A breaker's trip actuator holds a sprung plunger by a magnet until a coil pulse frees it; this part carries the flux back round the coil and holds the actuator together. The coil's bobbin is 49.5 mm long and 33 mm across, with its axis upright, 29 mm in front of an insulating plate. That plate has two 4.5 mm holes, 17 and 39 mm above the bobbin's lower end. A 15.29 mm steel plug closes the lower end. At the top an 11.8 mm plunger shank passes out, while its 14.8 mm collar, driven by up to 52 N, must be stopped inside. The magnet's pole is 11 mm in diameter. A trip lever needs a rest facing upward 54 mm above the bobbin's lower end, and a stop edge at that height, 15 mm in front of the axis. The plant builds 2,000 actuators a year.

One U of flat bar makes the magnetic return, the frame and the lever's stops, with no joint in the flux path between its legs.

- **Section:** 30 × 4 mm leaves 104 mm² beside a 4 mm thread, more than the pole's 95 mm², so the back of the U does not choke the flux. Mild steel S235 carries flux well and bends cold to a 4 mm inside radius.
- **Gap:** 50 mm between the legs, 0.5 mm more than the bobbin.
- **Bores:** 15.2 mm below, where the plug is pressed in with 0.09 mm; 12 mm above, where the shank slides with 0.2 mm and the 14.8 mm collar cannot pass. They are reamed in line after bending, because a bend alone would not align them.
- **Fixing:** two M4 threads in the back, so screws come through the insulating plate from behind and no nuts stand under the coil.
- **Lever's stops:** the upper leg's outer face and its front edge fall where the lever needs them.

CAD program (CadQuery, mm):

```python
"""Yoke.

X points up from the lower leg's inside face, on which the bobbin stands; Y points forward from the insulating plate.
SPLIT (the plate's back) and ACTUATOR_D (the coil's axis) are depths from the breaker's mounting panel.
"""

import cadquery as cq

SPLIT = 81
SHAFT = 12
BRIDGE_T = 4
ACTUATOR_D = 114
BORE = 15.2
YOKE_GAP = 50
YOKE_T = 4
YOKE_W = 30
YOKE_SCREWS = (17, 39)

YOKE_AXIS = ACTUATOR_D - SPLIT - BRIDGE_T

top = YOKE_AXIS + YOKE_W / 2

# A bent strip; the inside radius is one thickness.
inside = (
    cq.Workplane("XY", origin=(0, YOKE_T, 0))
    .box(YOKE_GAP, top - YOKE_T, YOKE_W, centered=(False, False, True))
    .edges("|Z and <Y")
    .fillet(YOKE_T)
)
part = (
    cq.Workplane("XY", origin=(-YOKE_T, 0, 0))
    .box(YOKE_GAP + 2 * YOKE_T, top, YOKE_W, centered=(False, False, True))
    .edges("|Z and <Y")
    .fillet(2 * YOKE_T)
    .cut(inside)
)

for x, d in ((-YOKE_T, BORE), (YOKE_GAP, SHAFT)):
    part = part.cut(
        cq.Workplane("YZ", origin=(x, 0, 0))
        .moveTo(YOKE_AXIS, 0)
        .circle(d / 2)
        .extrude(YOKE_T)
    )

part = part.cut(
    cq.Workplane("XZ")
    .pushPoints([(x, 0) for x in YOKE_SCREWS])
    .circle(2)  # M4
    .extrude(-YOKE_T)
)

result = part
```
